A rotor motor on our rescue drone must lean 3 degrees from the duct floor it stands on. Design the piece between them.

Origin: on top of a 0.8 mm guard sheet that lies on the floor, under the motor's centre; x points toward midships, z up.

- Floor: flat, with M4 threads at x = ±42, y = ±15. Your part clamps the guard sheet, which is open inside 38 mm radius.
- Motor: flat base 60 mm across, four M4 threads on a 30 mm circle at 45 degrees to x. Its base centre sits at z = 5, which sets the rotor's clearance. Its axis leans toward -x and +y equally.
- Room: 80 mm either way in x and 35 mm in y. Beyond that the air must pass.

The rotor lifts up to 74 N and twists with up to 2.4 N m, with vibration at up to 10,600 rpm. It all runs wet in salt water. The motor is fitted to this piece on the bench, and the pair is then fastened from above. Two of this hand per craft, 200 a year.

The lean has to be true and must not creep under clamped screws, so I mill a wedge from 6061-T6 and anodise it. Its plan is 98 x 44 mm. The top face passes through z = 5 at the centre and tilts 3 degrees across the diagonal, so the thickness runs from about 2.5 to 7.5 mm.

The four motor screws come from below, square to the leaning face, in deep countersinks. Their heads stay inside the underside and the seat lies flat on the guard sheet.

The four floor screws come from above, outside the motor's base. Each hole has a 10 mm spot face at 2.5 mm height, parallel to the floor. The heads therefore bear squarely in spite of the slope, and one screw length serves all four.

Two 22 x 16 mm windows toward the ends save mass, and a 13 mm hole opens the centre.

The part in FreeCAD (millimetres):

```python
"""Motor seat. A wedge that gives the motor its lean."""

import math
import FreeCAD as App
import Part
from FreeCAD import Vector

SIDES = (1, -1)  # either way from the centre, along x or y
LEAN = 3
MOTOR_PCD = 30
SEAT_L, SEAT_W, SEAT_T, SEAT_PITCH, SEAT_GRIP, SPOT_FACE = 98, 44, 5, 84, 2.5, 10
FIXING_PITCH = 30  # between the floor screws, along y
CLEAR = {2: 2.4, 2.5: 2.9, 3: 3.4, 4: 4.5, 5: 5.5, 6: 6.6}
SINK = {4: 9}  # countersinks for ISO 10642


def polar(r, angle):
    return r * math.cos(math.radians(angle)), r * math.sin(math.radians(angle))


def up(z):
    return App.Placement(Vector(0, 0, z), App.Rotation())


def ring(r, count, start=0):
    return [Vector(*polar(r, start + 360 * k / count), 0) for k in range(count)]


def corners(dx, dy):
    return [Vector(i * dx / 2, j * dy / 2, 0) for i in SIDES for j in SIDES]


def leaning(sx, sy):
    return App.Placement(Vector(0, 0, 0), App.Rotation(Vector(sx, sy, 0), LEAN * sx * sy))


def motor_sinks(hand):
    """Where a motor's screws enter the underside of its seat."""
    top = up(SEAT_T) * leaning(-1, -hand)
    spots = [top * App.Placement(spot, App.Rotation()) for spot in MOTOR_SPOTS]
    return [spot * up(0.3 - spot.Base.z) for spot in spots]


MOTOR_SPOTS = ring(MOTOR_PCD / 2, 4, 45)
SEAT_SPOTS = corners(SEAT_PITCH, FIXING_PITCH)


def pegs(d, z0, z1, places=(Vector(),)):
    """Round bosses, or the room of round holes, from z0 to z1 at each place."""
    return [Part.makeCylinder(d / 2, z1 - z0, place + Vector(0, 0, z0)) for place in places]


def rounded_block(length, width, height, r, centre=Vector()):
    block = Part.makeBox(length, width, height, centre - Vector(length / 2, width / 2, 0))
    return block.makeFillet(r, [e for e in block.Edges if e.BoundBox.ZLength > height / 2])


hand = 1

seat = rounded_block(SEAT_L, SEAT_W, 2 * SEAT_T, 7)
windows = [rounded_block(22, 16, 2 * SEAT_T, 5, place) for place in ring(31, 2)]
for tool in pegs(13, 0, 2 * SEAT_T) + windows:
    seat = seat.cut(tool)

# everything above the leaning top
above = Part.makeBox(2 * SEAT_L, 2 * SEAT_L, 4 * SEAT_T, Vector(-SEAT_L, -SEAT_L, 0))
seat = seat.cut(above.transformed((up(SEAT_T) * leaning(-1, -hand)).toMatrix()))

for tool in pegs(CLEAR[4], 0, SEAT_GRIP, SEAT_SPOTS) + pegs(SPOT_FACE, SEAT_GRIP, 2 * SEAT_T, SEAT_SPOTS):
    seat = seat.cut(tool)

# the motor's standard face: 4 x M4 on 30
sink_r = SINK[4] / 2 + 1
screw = Part.makeCylinder(CLEAR[4] / 2, 4 * SEAT_T).fuse(Part.makeCone(sink_r, 0, sink_r))
for spot in motor_sinks(hand):
    seat = seat.cut(screw.transformed((spot * up(-1)).toMatrix()))

result = seat.removeSplitter()
Part.show(result)
```
